A small toy motor, 5,400 rpm free and 2.3 mN m at stall, needs a pinion to drive a 36-tooth crown gear square to it, at 100,000 a year in a dry, closed box. From the motor's front face, its 2 mm shaft has a flat 0.7 mm from the axis that runs from 2.2 to 9.4 mm; the crown's teeth lie 2.6 to 3.8 mm out, with tips 2.2 mm and roots 3.3 mm from the motor's axis, and its hub begins at 10 mm. The ratio is 3.6 to 1 at module 0.5, and the pinion must stay in mesh even if it creeps along the shaft.

A ratio of 3.6 against 36 teeth fixes ten teeth. The tip radius of 3.1 mm and root of 2.04 mm leave 0.2 and 0.16 mm to the crown's roots and tips.

Only 1.2 mm of face is in mesh, yet the pinion is 7 mm long. It starts against the end of the shaft's flat and stops 0.8 mm short of the crown's hub. If it creeps until it touches the hub, it begins at 3.0 mm and still meets most of the crown's teeth.

The bore is a D, 1.98 mm across, so the flat carries the torque and the light press only keeps the pinion in place. At stall the teeth see 2.3 / 2.5 = 0.9 N. That is little for acetal, which also runs dry and moulds to the finished tooth. The gate is on the free end, in the thick wall behind the bore's flat, away from the teeth.

CAD program (build123d, mm):

```python
"""Motor pinion. So long that it stays in mesh between the flat's end and the crown's hub.
z = 0 is its end toward the motor, 2.2 mm from the motor's front face; z points to the shaft's free end."""

from collections import namedtuple
from math import acos, cos, degrees, pi, radians, sin, tan
from build123d import *

MOUTH = 0.3  # lead-in of bores and pins
Teeth = namedtuple("Teeth", "module count shift root tip")  # long teeth, to stay in mesh at moulding tolerances
MOTOR_GEAR = Teeth(0.5, 10, 0.3, 2.04, 3.1)
PRESSURE = 20
BACKLASH = 0.06
MOTOR_SHAFT = 2
PINION_L = 7
PINION_GRIP = 0.02
PINION_FLAT = 0.7


def polar(r, angle):
    return r * cos(radians(angle)), r * sin(radians(angle))


def involute(angle):
    return tan(angle) - angle


def base_radius(teeth):
    return teeth.module * teeth.count / 2 * cos(radians(PRESSURE))


def half_tooth(teeth, r):
    """Half the angle that a tooth fills at radius r, in degrees."""
    alpha, pitch_d = radians(PRESSURE), teeth.module * teeth.count
    thick = teeth.module * (pi / 2 + 2 * teeth.shift * tan(alpha)) - BACKLASH
    return degrees(thick / pitch_d + involute(alpha) - involute(acos(min(base_radius(teeth) / r, 1))))


def gear(plane, teeth):
    """Involute teeth with full round roots, the first on +x."""
    base, step = base_radius(teeth), 360 / teeth.count
    with BuildSketch(plane) as sketch:
        with BuildLine():
            for k in range(teeth.count):
                at = lambda r, way, k=k: polar(r, k * step + way * half_tooth(teeth, r))
                for way in (1, -1):
                    ThreePointArc(at(base, way), at((base + teeth.tip) / 2, way), at(teeth.tip, way))
                Line(at(teeth.tip, -1), at(teeth.tip, 1))
                ThreePointArc(at(base, 1), polar(teeth.root, (k + 0.5) * step), at(base, -1, (k + 1) % teeth.count))
        make_face()
    return sketch.sketch


def flatted(plane, d):
    """The section of the motor shaft's end, with its flat toward +x."""
    with BuildSketch(plane) as sketch:
        Circle(d / 2)
        with Locations((PINION_FLAT, 0)):
            Rectangle(d, d, align=(Align.MIN, Align.CENTER), mode=Mode.SUBTRACT)
    return sketch.sketch


with BuildPart() as pinion:
    extrude(gear(Plane.XY, MOTOR_GEAR), PINION_L)
    extrude(flatted(Plane.XY, MOTOR_SHAFT - PINION_GRIP), PINION_L, mode=Mode.SUBTRACT)
    chamfer(pinion.faces().sort_by(Axis.Z)[0].inner_wires()[0].edges().filter_by(GeomType.CIRCLE), MOUTH)

result = pinion.part
```
